A sliding carriage pushes and pulls a surgical drill, which staff must be able to remove by hand. Design the piece on the carriage that receives the drill from behind. Positions run rearward from the carriage's front face.

- Carriage: a 5.5 mm plate with a 13 H7 bore.
- Drill collar: 9.97 mm across, with two opposed 2 mm pins, 16 mm over their tips, at 14.5 mm when seated.
- A sprung sleeve slides over this piece on a 14.1 mm bore, which opens to 17.4 mm behind 15.3 mm. Its notches trap the drill's pins above and below the axis. It moves 2 mm forward to release, and must be stopped within 0.5 mm rearward when the drill is out.
- The sleeve must not turn: it carries a 2 mm pin at 11.3 mm whose tip reaches to 6.15 mm from the axis. Seen from behind, this pin stands at the lower right, 45° from the lower notch.

Loads are 70 N both ways along the axis and 1 N m about it. Steam sterilised; 400 a year.

The drill should go in straight and then be held both ways, so this is a bayonet. Two 2.5 mm slots, open to the rear, let the pins in at the sides. Cross slots, 2.03 mm wide, lead them a quarter turn to their seats. These slots have no ramp: their flat walls carry the thrust, and the sleeve prevents turning back. Each round pin presses 35 N on its flat wall along a 2 mm line, or 17.5 N/mm. Even at 303's yield of about 240 MPa, a strip 0.07 mm wide bears that, and the pin makes it by sinking in less than 0.001 mm.

The body is 14 mm outside and 10 mm inside, to guide the sleeve and the drill's collar. A 15.4 mm head at the rear stops the sleeve after 0.4 mm when no drill is there. A keyway 2.1 mm wide and 1 mm deep takes the sleeve's pin; its length allows the 2 mm release stroke.

The front spigot is a 13 p6 press fit, with a cross hole for a pin against the 1 N m. Turned from 303, then milled.

CAD program (build123d, mm):

```python
"""Drill retainer. The drill's lugs enter at the sides and push the sleeve ahead of them; a quarter turn brings them to their seats above and below.

The slots' walls carry the thrust both ways. The sleeve snaps back over the lugs, and its spring seats them on the rear walls.
The drill cannot turn until the sleeve is pushed forward by hand.

The piece's z runs rearward from the carriage's front face, and its y points up.
Places named _X or _END count from the grip's front face, 19 mm further forward."""

from build123d import *

EXTEND = 4
PLAY, PRESS, LEAD_IN = 0.03, 0.02, 0.3  # on diameter: running clearance and interference; chamfer of mating edges
PIN_D = 2
PIN_SEAT = 1.98
RING_END = 14
BLOCK_LENGTH = 7
TAB_LENGTH = 6
FRONT_TAB_X = RING_END - TAB_LENGTH
CARRIAGE_X = FRONT_TAB_X + BLOCK_LENGTH + EXTEND
CARRIAGE_THICK = 5.5
CARRIAGE_BORE = 13
RETAINER_D = 14
RETAINER_HEAD_D = 15.4
RETAINER_BORE = 10
RETAINER_END = 39.5
LUG_X = 33.5
LUG_D = 2
ENTRY_SLOT = 2.5
LOCK_TURN = 90
SLEEVE_TRAVEL = 2
LAND_END = 34.3
SLEEVE_RESERVE = 0.4  # the sleeve rests on the lugs, this far short of the retainer's head, which stops it when the drill is out
KEY_X = 30.3
KEY_ANGLE = 315
KEYWAY_WIDTH = 2.1
KEYWAY_DEPTH = 1
CARRIAGE_END = CARRIAGE_X + CARRIAGE_THICK
LUG_Z, LUG_SLOT = LUG_X - PLAY / 2 - CARRIAGE_X, LUG_D + PLAY  # the lugs lie against the slots' rear walls
ENTRY_Z, RETAINER_HEAD_X = LUG_Z - LUG_SLOT / 2, LAND_END + SLEEVE_RESERVE
KEYWAY_ENDS = (KEY_X - CARRIAGE_X - SLEEVE_TRAVEL + (KEYWAY_WIDTH - PIN_D) / 2, KEY_X - CARRIAGE_X + SLEEVE_RESERVE + 0.1)


def from_front(front, *corners):
    """A profile whose corners are given along the handpiece, measured from the piece's own front end."""
    return [(d, x - front, *rest) for d, x, *rest in corners]


RETAINER = from_front(
    CARRIAGE_X, (CARRIAGE_BORE + PRESS, CARRIAGE_X, LEAD_IN), (CARRIAGE_BORE + PRESS, CARRIAGE_END), (RETAINER_D, CARRIAGE_END), (RETAINER_D, RETAINER_HEAD_X),
    (RETAINER_HEAD_D, RETAINER_HEAD_X), (RETAINER_HEAD_D, RETAINER_END, LEAD_IN), (RETAINER_BORE, RETAINER_END, 0.6), (RETAINER_BORE, CARRIAGE_X, LEAD_IN))


def chamfered(profile):
    """The profile as (radius, z) corners, with its chamfers drawn out."""
    corners = [Vector(d / 2, z) for d, z, *_ in profile]
    points = []
    for k, corner in enumerate(corners):
        neighbours = (corners[k - 1], corners[(k + 1) % len(corners)])
        points += [corner + (other - corner).normalized() * profile[k][2] for other in neighbours] if len(profile[k]) > 2 else [corner]
    return [(p.X, p.Y) for p in points]


def half_section(profile):
    with BuildSketch(Plane.XZ) as sketch:
        with BuildLine():
            Polyline(*chamfered(profile), close=True)
        make_face()
    return sketch.sketch


def radial(angle, z, radius):
    """A plane on a round piece's side, facing outward."""
    outward = Vector(1, 0).rotate(Axis.Z, angle)
    return Plane(outward * radius + Vector(0, 0, z), x_dir=(0, 0, 1), z_dir=outward)


with BuildPart() as retainer:
    revolve(half_section(RETAINER))
    with Locations((0, 0, ENTRY_Z)):
        Box(2 * RETAINER_HEAD_D, ENTRY_SLOT, RETAINER_END - CARRIAGE_X, align=(Align.CENTER, Align.CENTER, Align.MIN), mode=Mode.SUBTRACT)
    with BuildSketch(*[radial(angle, LUG_Z, 0) for angle in (LOCK_TURN, 180 + LOCK_TURN)]), Locations((0, RETAINER_HEAD_D / 2)):
        SlotCenterToCenter(RETAINER_HEAD_D, LUG_SLOT, rotation=90)
    extrude(amount=RETAINER_HEAD_D, mode=Mode.SUBTRACT)
    with BuildSketch(radial(KEY_ANGLE, 0, RETAINER_D / 2 - KEYWAY_DEPTH)):
        SlotCenterPoint((sum(KEYWAY_ENDS) / 2, 0), (KEYWAY_ENDS[1], 0), KEYWAY_WIDTH)
    extrude(amount=KEYWAY_DEPTH, mode=Mode.SUBTRACT)
    with Locations(radial(270, CARRIAGE_THICK / 2, CARRIAGE_BORE / 2)):
        Hole(PIN_SEAT / 2, 2.5)

result = retainer.part
```
